Five cables pass through a round mouth before a robot's swing axis and another after it, and this part keeps water and dirt out round them. A separate clamp directly above grips the cables, so the part carries no pull.

Take the mouth's centre as datum. The mouth is a flat ring, 116 mm outside and 84 mm inside. The clamp has the same outside diameter and is drawn down by four M6 screws on a 100 mm circle, at 0, 90, 180 and 270°. The cables, as x, y and diameter in mm:

- −9, −18, 14
- −25, −18, 7
- 10, −18, 16
- 26, −18, 7
- 0, 15, 40

They already carry their plugs when they are laid in. Expect splashes and some oil. Two per robot, 400 a year.

It only has to seal, so it can be soft and flat. NBR stands the oil, and a laser cuts the disc with all its holes in one pass and without a die.

The disc is 116 mm across, to fill the whole joint between mouth and clamp, with four 6.6 mm holes for the screws. I make it 6 mm thick; the clamp draws it down to about 5, which closes the joint and presses the rubber in against the cables. Each cable hole is also 0.5 mm smaller than its cable.

The thinnest web, between the 14 and 16 mm cables, is 4.5 mm wide. Plugs can't pass these holes, so at fitting each hole is slit from the edge with a knife and the cable pressed in sideways. The clamp then holds the slits shut.

The part in OpenSCAD (millimetres):

```openscad
// Cable bung. Seals round the cables under each clamp, which holds them still; they go in through knife slits from its edge.

$fn = 192;

CLEAR_M6 = 6.6;
HARNESS_D = 40;
RISER_D = 116;
CABLE_PLATE_PCD = 100;
BUNG_T = 6;
// the two lines on which a cable clamp parts
LEAD_ROW = -18;
HARNESS_ROW = 15;
// x, y and diameter: power and encoder of J1 and J2, and the arm harness
TUBE_WAYS = [
    [-9, LEAD_ROW, 14],
    [-25, LEAD_ROW, 7],
    [10, LEAD_ROW, 16],
    [26, LEAD_ROW, 7],
    [0, HARNESS_ROW, HARNESS_D]
];

module bolt_circle(pcd, count) {
    for (k = [0 : count - 1])
        rotate(360 * k / count)
            translate([pcd / 2, 0])
                children();
}

module round_cover(d) {
    difference() {
        circle(d = d);
        bolt_circle(CABLE_PLATE_PCD, 4)
            circle(d = CLEAR_M6);
    }
}

module bung() {
    linear_extrude(BUNG_T)
        difference() {
            round_cover(RISER_D);
            for (way = TUBE_WAYS)
                translate([way[0], way[1]])
                    circle(r = way[2] / 2 - 0.25);
        }
}

bung();
```
